Half of a greased gearbox that drives one wheel of an indoor robot car. 4,000 a year.

Datum: wheel shaft axis in the joint plane; x forward, y across, z into this half.

- Other half: pegs 1.5 mm across and 2.5 long at (8.4, ±8.6). Two 1.7 x 14 mm tapping screws enter from this side at (-23.2, ±5.4).
- Wheel shaft, 5.4 mm, turns at the origin with up to 5 N sideways.
- Fixed gear pin, 2 mm, at x -12, ending at z 8.5. The gear on it thrusts at z 5.5.
- Gears reach 9.4 mm from the shaft and 9 mm from the pin. Nothing turning passes z 7.8 except the shaft.
- Motor: flat-sided can, 20 x 15 mm, axis along x, front face at x -26.5, with a 6.15 mm nose, 1.6 long. Its pinion, 5.2 mm across, enters through the rear wall and ends at x -16.2.
- An elastic band with a 3.0 x 4.8 mm window hooks on near x -32 to hold the motor.
- Clamps press at z 9.4; their M3 screws pass at (-20.6, ±8.75).

Bearings, screw seats and a motor cradle in one piece call for a moulding. ABS is stiff enough and light. All walls draw along z, with 1 degree of draft on the outside of the box. The ear, the lug and the shaft's boss, at most 2.6 mm high, have straight sides.

The box's walls are 1.4 mm, the motor sleeve's 1.2. The gear room ends at x 9.8, 0.4 mm clear of the largest gear. The shaft runs in a 5.55 mm bore, which an outside boss lengthens to 1.8 mm. Less its lead-in, it carries 5 / (5.4 x 1.5) = 0.6 MPa.

The gear pin stands in a blind 2.05 mm hole with a 0.9 mm floor, so it cannot creep out on this side. A boss around it gives the gear its thrust face at z 5.5.

Behind the gears, solid blocks hold the screw holes and take the clamps' pressure. The tapping screws' heads are sunk 1.5 mm. A half sleeve runs back to x -37 and guides 10.5 mm of the motor with 0.2 mm of play. A lug of 2.8 x 4.4 mm, 2 mm high, takes the band. There is also a front ear with a 2.8 mm hole.

CAD program (CadQuery, mm):

```python
"""Inner shell."""

from math import radians, tan
import cadquery as cq

DRAFT = 1  # degrees, on moulded walls
M3_CLEAR = 3.2
LEAD_IN = 0.3  # chamfer at the mouths of bores
BOX_FRONT, BOX_REAR, BOX_H, BOX_W, BOX_WALL, BOX_CORNER = 11.2, -26.3, 23, 18.8, 1.4, 4.5
BOLT_X, BOLT_PITCH = -20.6, 17.5
CROSS_HOLES = [(BOLT_X, side * BOLT_PITCH / 2) for side in (-1, 1)]
SHELL_SCREWS = [(-23.2, 5.4), (-23.2, -5.4)]
SHELL_SCREW_D = 1.7
SHELL_SCREW_SINK = 1.5
PEGS, PEG_D, PEG_L = [(8.4, 8.6), (8.4, -8.6)], 1.6, 2.5
SLEEVE_END, SLEEVE_WALL = -37, 1.2
LUG_X, LUG_L, LUG_W, LUG_H = -32, 2.8, 4.4, 2
EAR_X, EAR_W, EAR_T, EAR_HOLE = 13.8, 5.2, 2.6, 2.8
JOURNAL_BOSS_D = 8
JOURNAL_BOSS_H = 0.4
SHAFT_D = 5.4
SHAFT_DRAFT = 0.55
PIN_D = 2
PIN_FOOT = -8.5
PIN_BOSS_Z = -5.5
RUN = 0.2
JOURNAL_RUN = 0.15
PIN_SEAT = 0.05
MODULE = 0.5
SLOW_PINION, SLOW_WHEEL = (16, 0), (32, 0)
GEAR_X = -MODULE * (SLOW_PINION[0] + SLOW_WHEEL[0]) / 2
GEAR_HUB_D = 4.4
MOTOR_X = -26.5
MOTOR_D = 20
MOTOR_FLATS = 15
MOTOR_BOSS_D = 6.15
MOTOR_BOSS_L = 1.6


def both_sides(half):
    """The closed outline of which `half` lies above the x axis."""
    return half + [(x, -y) for x, y in reversed(half)] + half[:1]


def tongue(x0, x1, width, corner):
    """A rectangle from x0 to x1 with its front corners rounded."""
    return (
        cq.Sketch()
        .push([((x0 + x1) / 2, 0)])
        .rect(x1 - x0, width)
        .reset()
        .vertices(">X")
        .fillet(corner)
    )


def post(diameter, z0, z1, at=((0, 0),)):
    """Upright cylinders between two heights."""
    return cq.Workplane("XY", origin=(0, 0, z0)).pushPoints(at).circle(diameter / 2).extrude(z1 - z0)


def cones(d0, d1, z0, z1, at):
    """Upright cones with diameter d0 at z0 and d1 at z1."""
    cone = cq.Solid.makeCone(d0 / 2, d1 / 2, z1 - z0)
    return cq.Workplane("XY", origin=(0, 0, z0)).pushPoints(at).eachpoint(lambda loc: cone.moved(loc), True)


def cored(diameter, z0, z1, at=((0, 0),)):
    """Moulded holes that have their diameter at z1 and widen toward z0."""
    return cones(diameter + 2 * (z1 - z0) * tan(radians(SHAFT_DRAFT)), diameter, z0, z1, at)


def lead_in(diameter, z, at=((0, 0),)):
    """Chamfers for the mouths, at height z, of bores that run up from there."""
    return cones(diameter + 2 * LEAD_IN, diameter - 2 * LEAD_IN, z, z + 2 * LEAD_IN, at)


def cradle(diameter, flats, x0, x1):
    """Half the motor's section from x0 to x1, with draft on both ends."""
    barrel = cq.Workplane("YZ", origin=(x0, 0, 0)).circle(diameter / 2).extrude(x1 - x0)
    return (
        cq.Workplane("XY")
        .center((x0 + x1) / 2, 0)
        .rect(x1 - x0, 2 * diameter)
        .extrude(flats / 2, taper=DRAFT)
        .intersect(barrel)
    )


def motor_room(rear):
    return cradle(MOTOR_D + RUN, MOTOR_FLATS + RUN, rear, MOTOR_X + 0.15)


def gear_room():
    """The room for the gears, between the peg blocks in front and the screw blocks behind."""
    front, side, rear = BOX_FRONT - BOX_WALL, BOX_H / 2 - BOX_WALL, BOX_REAR + BOX_WALL
    outline = (
        cq.Sketch()
        .polygon(both_sides([(front, 4), (3.7, side), (-18, side), (-18, 7.6), (-21.8, 2.9), (rear, 2.9)]))
        .vertices()
        .fillet(0.7)
    )
    return (
        cq.Workplane("XY")
        .placeSketch(outline)
        .extrude(BOX_W / 2 - BOX_WALL, taper=DRAFT)
        .faces(">Z")
        .edges()
        .fillet(0.4)
    )


def shell():
    """What both gearbox shells share: z = 0 is their joint face, +z their outside."""
    half, sleeve_top = BOX_W / 2, (MOTOR_FLATS + RUN) / 2 + SLEEVE_WALL
    motor_boss = (
        cq.Workplane("YZ", origin=(BOX_REAR - 1, 0, 0))
        .circle((MOTOR_BOSS_D + JOURNAL_RUN) / 2)
        .extrude(MOTOR_BOSS_L + 1)
    )
    lug = cq.Workplane("XY", origin=(LUG_X, 0, sleeve_top)).box(LUG_L, LUG_W, LUG_H, centered=(True, True, False))
    return (
        cq.Workplane("XY")
        .placeSketch(tongue(BOX_REAR, BOX_FRONT, BOX_H, BOX_CORNER))
        .extrude(half, taper=DRAFT)
        .faces(">Z")
        .edges("not <X")
        .fillet(0.7)
        .union(cradle(MOTOR_D + RUN + 2 * SLEEVE_WALL, 2 * sleeve_top, SLEEVE_END, BOX_REAR + 1))
        .cut(motor_room(SLEEVE_END - 1))
        .cut(gear_room())
        .cut(motor_boss)
        .union(lug)
        .union(post(JOURNAL_BOSS_D, half, half + JOURNAL_BOSS_H))
        .cut(post(SHAFT_D + JOURNAL_RUN, 0, half + JOURNAL_BOSS_H))
        .cut(lead_in(SHAFT_D + JOURNAL_RUN, half - BOX_WALL))
        .cut(cored(M3_CLEAR, 0, half, CROSS_HOLES))
    )


def make_inner_shell():
    half = BOX_W / 2
    ear = (
        cq.Workplane("XY")
        .placeSketch(tongue(BOX_FRONT - 0.5, EAR_X + EAR_W / 2, EAR_W, 1))
        .extrude(EAR_T)
    )
    return (
        shell()
        .union(post(GEAR_HUB_D + 0.4, -PIN_BOSS_Z, half - BOX_WALL, [(GEAR_X, 0)]))
        .cut(post(PIN_D + PIN_SEAT, 0, -PIN_FOOT, [(GEAR_X, 0)]))  # the gear pin stands on this hole's floor, shut in by the other shell
        .cut(lead_in(PIN_D + PIN_SEAT, -PIN_BOSS_Z, [(GEAR_X, 0)]))
        .cut(cored(SHELL_SCREW_D + 0.2, 0, half, SHELL_SCREWS))
        .cut(post(2 * SHELL_SCREW_D + 0.1, half - SHELL_SCREW_SINK, half, SHELL_SCREWS))
        .cut(post(PEG_D, 0, PEG_L + 0.5, PEGS))
        .union(ear)
        .cut(post(EAR_HOLE, 0, EAR_T, [(EAR_X, 0)]))
    )


result = make_inner_shell()
```
